Floor of a small tracked robot's steel hull; one a year. Places are in mm: x from the middle, y rearward, z above ground.

- Closes the hull between side panels 417 apart, from the front wall at y -441 to the rear panel's inner face at y 168.5.
- Follows the side panels' lower edges: z 120 back to y -285, then down to z 80 at y -200 and level from there.
- Meets a front sheet whose lower edge is at z 162. The joint must shed water running down outside.
- Carries two batteries, 7.2 kg together, held by M6 bolts at x ±170, y -374.
- Holds two drive feet by M8 screws at x ±112, y -62 and -22. Each foot passes up to 1 kN fore and aft.
- Leaks may bring in 50 L/min. Water must stay below the gearboxes at z 98.
- Wet, dirty surroundings.

The floor follows a stepped line of constant width, so one folded sheet does it: 1 mm DC01, laser cut, bent three times, at the foot of the front wall and at both ends of the step. The side panels hold its long edges by welds, which keeps thin sheet stiff enough and light.

The front wall rises to z 168, so its top 6 mm stand behind the sheet above it. Water running down outside therefore passes over the seam.

Ten slots of 6 x 60 mm, in two rows, drain the low floor. Together they open 3,520 mm². With 17 mm of water standing on them they pass 0.6 x 3,520 mm² x 0.58 m/s, about 73 L/min, before it reaches a gearbox.

The M8 screws get 10 mm holes, so the drive feet can shift 1 mm each way while they are lined up. Their heads then clamp the sheet. The battery bolts have plain 6.6 mm holes.

CAD program (CadQuery, mm):

```python
"""Belly."""

import cadquery as cq

SIDES = (-1, 1)  # right, left
CLEAR = {3: 3.4, 4: 4.5, 6: 6.6, 8: 9, 10: 11, 14: 15.5, 16: 17}  # clearance holes by thread
HULL_HALF, WALL_T, SKIN_T, COVER_T, BEND_R = 210, 1.5, 1.2, 1, 1.5  # sheet for the panels, for chin and boxes, for belly and covers
INNER = HULL_HALF - WALL_T
REAR_Y = 170
REAR_INNER = REAR_Y - WALL_T
FLOOR_Z, FLOOR_STEP = 80, (-200, -285)  # the floor drops under the drives
FRONT_Y = -442
FRONT_FLOOR_Z = 120
SEAM_Z = 162
SEAM_LAP = 6
BELLY_FRONT = FRONT_Y + SKIN_T
DRAIN, DRAIN_PITCH, DRAIN_Y = (6, 60), (60, 70), -20
MOTOR_PLATE_X = 125
FOOT_AT = (MOTOR_PLATE_X - 13, -42)
FOOT_BOLTS = 40
BATTERY_Y = -374
STRAP_BOLT = 170

FOOT_HOLES = [(s * FOOT_AT[0], FOOT_AT[1] + k * FOOT_BOLTS / 2) for s in SIDES for k in SIDES]


def folded(points, thickness, half_width, radius=BEND_R):
    """A bent sheet across the hull: points run along one face, and the metal lies to their left."""
    line = [cq.Vector(*p) for p in points]
    along = [(q - p).normalized() for p, q in zip(line, line[1:])]
    left = [cq.Vector(-d.y, d.x) for d in along]
    pairs = list(zip(left[:1] + left, left + left[-1:]))
    other = [p + (a + b) * (thickness / (1 + a.dot(b))) for p, (a, b) in zip(line, pairs)]
    radius = max(radius, thickness)
    sheet = (
        cq.Workplane("YZ")
        .polyline([(p.x, p.y) for p in line + other[::-1]])
        .close()
        .extrude(half_width, both=True)
    )
    for p, q, (a, b) in list(zip(line, other, pairs))[1:-1]:
        outside, inside = (p, q) if a.cross(b).z > 0 else (q, p)
        for corner, r in ((inside, radius), (outside, radius + thickness)):
            sheet = sheet.edges(cq.selectors.NearestToPointSelector((0, corner.x, corner.y))).fillet(r)
    return sheet


path = [(BELLY_FRONT, SEAM_Z + SEAM_LAP), (BELLY_FRONT, FRONT_FLOOR_Z), (FLOOR_STEP[1], FRONT_FLOOR_Z), (FLOOR_STEP[0], FLOOR_Z), (REAR_INNER, FLOOR_Z)]
belly = folded(path, COVER_T, INNER)

strap_holes = (
    cq.Workplane("XY", origin=(0, 0, FRONT_FLOOR_Z - 5))
    .pushPoints([(s * STRAP_BOLT, BATTERY_Y) for s in SIDES])
    .circle(CLEAR[6] / 2)
    .extrude(10)
)
foot_holes = (
    cq.Workplane("XY", origin=(0, 0, FLOOR_Z - 5))
    .pushPoints(FOOT_HOLES)
    .circle((CLEAR[8] + 1) / 2)
    .extrude(10)
)
drains = (
    cq.Workplane("XY", origin=(0, DRAIN_Y, FLOOR_Z))
    .rarray(*DRAIN_PITCH, 2, 5)
    .slot2D(DRAIN[1], DRAIN[0], 90)
    .extrude(COVER_T)
)

result = belly.cut(strap_holes).cut(foot_holes).cut(drains)
```
